- Takes the oil's thrust in a single-acting ram and passes it to the rod.
- Datum: the rod's shoulder, which is 34 mm across. A 20 mm long M16 stud projects from it toward the oil.
- Cylinder: 304 stainless, honed to 40 mm.
- Floor: 37 mm from the datum at the lowest working position. Two 4 mm oil ports open in it, 13 and 17 mm off the axis, and must never be covered.
- Seal: polyurethane U-cup 30 x 40 x 7, lips toward the oil.
- Loads: 23 MPa, which is 29 kN of thrust, and 0.9 kN sideways on the bore.
- It must be tightened on the stud without a tool touching the seal.
- 400 a year, running in hydraulic oil.

Stainless on stainless would gall under the side load, so I turn the piston from phosphor bronze. The thrust leaves through the rod's shoulder: 29 kN over 707 mm2 is 41 MPa, which bronze carries.

The piston is 34 mm long, 3 mm short of the floor at the bottom. If it is ever pushed right down, an 18 mm pad, 2 mm high, holds its face off the floor and leaves both ports open.

The cup sits in a 30 mm groove, 7.5 mm wide. The nose in front is only 37 mm across, so the cup can be stretched over it. Behind, it bears on the 39.85 mm body, where the gap to the bore is 0.08 mm a side and too small for the seal to creep into.

Two flats, 36 mm apart and 10 mm long, take a spanner at the rod end, behind the cup. That still leaves about 10 mm of full round body to guide in the bore.

The model, in OpenSCAD:

```openscad
// Piston: z = 0 is the pad's face, toward the oil; the rod's shoulder seats at z = 34.

$fn = 96;
eps = 0.01;

BORE = 40;
PISTON_GROOVE = [30, 7.5];  // root diameter, width
PISTON_L = 34;
PISTON_PAD = [18, 2];  // diameter, length
PISTON_NOSE = 37;
STUD_D = 16;
STUD_L = 20;
PISTON_AF = 36;  // spanner flats, behind the seal
PISTON_FLATS_L = 10;

PISTON_D = BORE - 0.15;
PISTON_GROOVE_Z = 6;
PISTON_TAP = STUD_L + 3;
PISTON_DRILL = STUD_L + 7;
PISTON_HEEL = PISTON_GROOVE_Z + PISTON_GROOVE[1];  // the cup is stretched over the nose, and bears on this shoulder

// Length of a 118 degree drill point.
function cone(d) = d / 2 / tan(59);

function tip(d, z, c = 1) = [[d, z - c], [d - 2 * c, z]];

function start(d, z, c = 1) = [[d - 2 * c, z], [d, z + c]];

// A round piece about z, from [diameter, z] points that rise along its outside and along its bore.
module turned(outside, inside) {
    rotate_extrude()
        polygon([
            for (p = outside) [p[0] / 2, p[1]],
            for (i = [len(inside) - 1 : -1 : 0]) [inside[i][0] / 2, inside[i][1]]
        ]);
}

PISTON = concat(
    [[PISTON_PAD[0], 0], PISTON_PAD],
    start(PISTON_NOSE, PISTON_PAD[1]),
    [
        [PISTON_NOSE, PISTON_GROOVE_Z],
        [PISTON_GROOVE[0], PISTON_GROOVE_Z],
        [PISTON_GROOVE[0], PISTON_HEEL],
        [PISTON_D, PISTON_HEEL]
    ],
    tip(PISTON_D, PISTON_L)
);

tap = PISTON_L - PISTON_TAP;
drill = PISTON_L - PISTON_DRILL;

module flats() {
    for (side = [-1, 1])
        translate([0, side * (PISTON_AF + BORE) / 2, PISTON_L - PISTON_FLATS_L])
            linear_extrude(PISTON_FLATS_L + eps)
                square(BORE, center = true);
}

difference() {
    turned(PISTON, [
        [0, 0],
        [0, drill - cone(STUD_D - 2)],
        [STUD_D - 2, drill],
        [STUD_D - 2, tap],
        [STUD_D, tap],
        [STUD_D, PISTON_L]
    ]);
    flats();
}
```
